Controller board and fan of a microplate reader need a support between the optics and the housing's right side. Positions are in mm: x right and y back from the instrument's centre, z up from the deck.
- The deck has M4 threads at x 134, y -130, 0 and 135.
- A rubber cable grommet sits in the deck at x 150, y 95. Its rim is 20 mm across and stands 2 mm high.
- The board, 230 x 120, stands upright with its back at x 129. Its fixing points (y, z) are (-48, 93), (-28, 19), (59, 19), (166, 19), (166, 123), (59, 123) and (-48, 123).
- Plugs are pushed on toward the optics with up to 30 N, as high as z 123.
- The fan, 50 x 50 x 15, has its centre at x 152, z 81 and its rear face at y 205, with holes in a 40 mm square. It should draw its air from the board's side.
- The optics end at x 112. The housing's side begins at x 187.
- Cables cross overhead, the lowest at z 159.
- Make 1,200 a year.

One folded sheet can hold both parts and guide the air. It is 2 mm aluminium, laser cut, with two bends of 2 mm inside radius.

The upright stands at x 119 to 121 and is 154 mm high. That leaves 8 mm behind the board for solder joints, and 7 mm to the optics. Its foot turns outward, 300 mm long, with three 4.5 mm holes over the deck's threads. The foot ends at x 139, which clears the grommet's rim by 1 mm and still carries the 8 mm screw heads. A foot 2 mm wider would overlap the rim by 1 mm and couldn't lie flat there.

At the rear the sheet turns right, to x 181. This panel carries the fan over a 46 mm hole and nearly closes the space between wall and housing, so the fan draws mainly from the board's side. It also stiffens the upright. The rear part starts 10 mm above the deck.

Pushing on a plug is the worst load. Counting 300 mm of plain sheet, 30 N at 123 mm bends it by 30 x 123³ / (3 x 69,000 x 200) = 1.3 mm, well within the 7 mm. Seven 4.2 mm holes take the board's standoffs.

The part in OpenSCAD (millimetres):

```openscad
// Right wall.

$fn = 96;

eps = 0.01;
CLEAR_4 = 4.5;
FAN = [152, 215];
FAN_HOLES = [for (x = [-20, 20], z = [-20, 20]) [x, z]];
DECK = 134;
SIDE_T = 2;
SIDE_X = 120;
SIDE_FOOT = 19;  // ends 1 short of the grommet's rim
SIDE_TOP = 288;
SIDE_END = 150;
RIGHT_SCREWS = [for (y = [-130, 0, 135]) [SIDE_X + 14, y]];
FAN_Y = 205;
BOARD_Y = -56;
BOARD_Z = 145;
BOARD_HOLES = [[8, 82], [28, 8], [115, 8], [222, 8], [222, 112], [115, 112], [8, 112]];

// Rectangle from the origin, with the corner at the origin rounded.
module rounded(r, a, b) {
    hull() {
        translate([r, r]) circle(r);
        translate([r, 0]) square([a - r, b]);
        translate([0, r]) square([a, b - r]);
    }
}

// Section of a sheet of thickness t and inner radius r, with its outer
// corner at the origin and legs of length a along x and b along y.
module folded(t, r, a, b) {
    difference() {
        rounded(r + t, a, b);
        translate([t, t]) rounded(r, a, b);
    }
}

// Hole along +z through a sheet that starts at z = 0.
module drill(d, depth) {
    translate([0, 0, -eps]) cylinder(d = d, h = depth + 2 * eps);
}

// Carries the controller board and the fan; the origin lies on the deck.
module right_wall() {
    outside = SIDE_X - SIDE_T / 2;
    back = FAN_Y + SIDE_T;

    difference() {
        union() {
            // side with its foot
            translate([outside, SIDE_END, 0])
                rotate([90, 0, 0])
                    linear_extrude(2 * SIDE_END)
                        folded(SIDE_T, SIDE_T, SIDE_FOOT + SIDE_T / 2, SIDE_TOP - DECK);

            // return that holds the fan
            translate([outside, back, 10])
                mirror([0, 1, 0])
                    linear_extrude(SIDE_TOP - DECK - 10)
                        folded(SIDE_T, SIDE_T, FAN[0] + 29 - outside, back - SIDE_END + eps);
        }

        // fan
        translate([FAN[0], FAN_Y, FAN[1] - DECK])
            rotate([-90, 0, 0])
                drill(46, SIDE_T);
        for (p = FAN_HOLES)
            translate([FAN[0] + p[0], FAN_Y, FAN[1] - DECK + p[1]])
                rotate([-90, 0, 0])
                    drill(4.2, SIDE_T);

        // controller board
        for (p = BOARD_HOLES)
            translate([outside, BOARD_Y + p[0], BOARD_Z - DECK + p[1]])
                rotate([0, 90, 0])
                    drill(4.2, SIDE_T);

        // screws in the foot
        for (p = RIGHT_SCREWS)
            translate(p)
                drill(CLEAR_4, SIDE_T);
    }
}

right_wall();
```
